When the fan of a vacuum robot stops, or the owner carries the dust bin away, dust must not fall back out of the bin's inlet. Design the flap that closes it.

Origin: the centre of the inlet, on top of its rim, with y to the rear. The opening is 60 x 12.2 mm with 3 mm corners, and its flat rim is about 1.5 mm wide. A flat land for fixing the flap, 62 x 2.4 mm, lies at the same level, centred at y -11.6. The bin's lid is 13 mm above the rim.

Air comes up through the opening; the fan can pull 4,000 Pa. The flap should open fully by itself and fall shut by itself, among grit and hair. 300,000 a year.

I make the flap its own hinge: one piece of EPDM sheet, glued along the land and free to bend beside it. There is no pin for hair to wind round.

It is 64 by 21 mm. That overlaps the opening by 2 mm at each end and 1.7 mm at the rear, and the front edge still covers the land. At 0.5 mm thick it weighs about 0.8 g, which over its own area is only 6 Pa. Next to 4,000 Pa that is nothing, so the air lifts it easily, and its own spring and weight lay it flat again.

The free part is 18.2 mm long. It bends in a small curve beside the land, so about 17.5 mm of it swings. Bent up by 44 degrees it rises 12.6 mm with its thickness, so it just clears the lid.

A flat outline needs no mould: it is die-cut from sheet. The corners have 2 mm radii, so they don't curl or catch.

The model, in CadQuery:

```python
"""Inlet flap."""

import cadquery as cq

FLAP = (64, 21, 0.5)


def make_inlet_flap():
    """The air lifts it, and it falls shut on the rim when the fan stops.
    Origin: the middle of its underside, 2.7 mm in front of the inlet's centre."""
    return (
        cq.Workplane("XY")
        .box(*FLAP, centered=(True, True, False))
        .edges("|Z")
        .fillet(2)
    )


result = make_inlet_flap()
```
